Inside a small indoor robot, a floor panel with fans and switches sits above the base plate. Four of these parts hold it up.

- The base plate's top face is the datum. The panel's underside is 126 mm above it.
- From below, an M6 stud stands 12 mm out of the base plate. From above, an M6 screw comes through the panel and reaches 9 mm below its underside.
- A cable duct's wall is 12 mm from the stud's axis on one side. A moving suspension arm passes 14 mm from it on the other. Neither rises more than 60 mm above the base plate.
- The four together carry less than 100 N; the payload goes another way.
- Once the part is on its stud, the upper screw must be tightened without the part turning.
- Needed: 240 a year.

With so little load, room and assembly decide the shape. A round post would spin when the top screw is tightened, so I use 18 mm hexagon bar in 6061, which a spanner can hold above the duct and the arm. Its corners reach 10.4 from the axis, leaving 1.6 to the duct and nearly 4 to the moving arm.

The bar is sawn, then faced to 126 and tapped M6 at both ends. Each thread is 14 deep, enough for the 12 of stud and the 9 of screw. The corners are turned off at the ends, which leaves a round seat 17 across. There is nothing else to machine.

The model, in FreeCAD:

```python
"""Bay post."""

import math

import FreeCAD as App
import Part
from FreeCAD import Vector

BAY_FLOOR = 233
CASTER_H = 100
BASE_T = 4
BAY_T = 3
PILLAR_AF = 18
PILLAR_END = 22
PILLAR_EDGE = 2
BASE_TOP = CASTER_H + BASE_T
BAY_Z = BAY_FLOOR - BAY_T
PITCH = {3: 0.5, 4: 0.7, 5: 0.8, 6: 1.0, 12: 1.75}
END_THREAD = 14
END_CHAMFER = 0.5
UP = Vector(0, 0, 1)
DOWN = Vector(0, 0, -1)


def drill_depth(size, depth):
    """The tap drill runs three pitches and a little past the thread."""
    return depth + math.ceil(3 * PITCH[size] + 0.1)


def tapped(point, way, size, depth):
    """Blind thread, with the tap drill's run-out and point."""
    core, deep = (size - PITCH[size]) / 2, drill_depth(size, depth)
    thread = Part.makeCylinder(size / 2, depth, point, way)
    drill = Part.makeCylinder(core, deep, point, way)
    tip = Part.makeCone(core, 0, core / math.tan(math.radians(59)), point + way * deep, way)
    return thread.multiFuse([drill, tip]).removeSplitter()


def tapped_ends(length):
    return [
        tapped(Vector(0, 0, length), DOWN, 6, END_THREAD),
        tapped(Vector(0, 0, 0), UP, 6, END_THREAD),
    ]


length = BAY_Z - BASE_TOP

post = Part.makeCylinder(PILLAR_END / 2, length)
rims = [e for e in post.Edges if isinstance(e.Curve, Part.Circle)]
post = post.makeChamfer(PILLAR_EDGE + END_CHAMFER, rims)

corner = PILLAR_AF / 2 / math.cos(math.radians(30))
points = [
    Vector(corner * math.cos(math.radians(60 * i)), corner * math.sin(math.radians(60 * i)), 0)
    for i in range(6)
]
hexagon = Part.Face(Part.makePolygon(points + [points[0]]))
post = post.common(hexagon.extrude(Vector(0, 0, length)))

for hole in tapped_ends(length):
    post = post.cut(hole)

result = post.removeSplitter()
Part.show(result)
```
